A motor at the front of a rubber-mounted shaking drive pulls its centre of mass forward, which would make it rock. This weight corrects that. Distances are from the push rod's axis, heights from the top of the drive's base plate.
- Without the weight, the drive has 13 kg with its centre 50 mm in front. The mounts are centred 5 mm in front; bring the centre of mass within 1 mm of that line.
- The base plate is 250 mm wide and ends 81 mm behind. It has four holes for M6 screws from below, 68.5 mm behind, at 40 and 112 mm either side.
- A counterweight turns in front, reaching 54 mm behind the axis at 44 mm height.
- A drip pan hangs 189 mm up; a hose passes 92 mm behind. The whole drive can move 3 mm.
- Knocks of 2 g in a van.
- 300 a year.

The moment to cancel is 13 x (50 - 5) = 585 kg mm. Over the screws, 73.5 mm behind the mounts' centre, that takes 585 / 73.5 = 8.0 kg. Steel fits this into the narrow space at low cost; aluminium of the same size would weigh under 3 kg.

The weight is a plain upright plate. Its rear face is flush with the base plate's edge and its front stays 2 mm behind the counterweight, which gives 25 mm of thickness. A 30 mm plate there would be struck. It uses the full 250 mm of width. At 160 mm high it weighs 250 x 160 x 25 x 7.85e-6 = 7.85 kg, puts the centre 5.4 mm in front, and leaves 29 mm under the drip pan.

It is cut by laser, then drilled and tapped M6, 14 mm deep, in its lower edge. A 2 g knock pulls each screw with 154 x 80 / 12.5 / 4 = 250 N, which is little for M6.

CAD program (CadQuery, mm):

```python
"""Ballast. It balances the motor, so that the drive's centre of mass lies near the push rod's line."""

import cadquery as cq

BALLAST, BALLAST_T, PLATE_BACK = (250, 160), 25, 81
BALLAST_SCREWS = [(x, PLATE_BACK - BALLAST_T / 2) for x in (-112, -40, 40, 112)]

ballast = (
    cq.Workplane("XZ", origin=(0, PLATE_BACK, 0))
    .center(0, BALLAST[1] / 2)
    .rect(*BALLAST)
    .extrude(BALLAST_T)
    .edges("|Y")
    .fillet(5)
)
screw_holes = cq.Workplane("XY").pushPoints(BALLAST_SCREWS).circle(6 / 2).extrude(14)

result = ballast.cut(screw_holes)
```
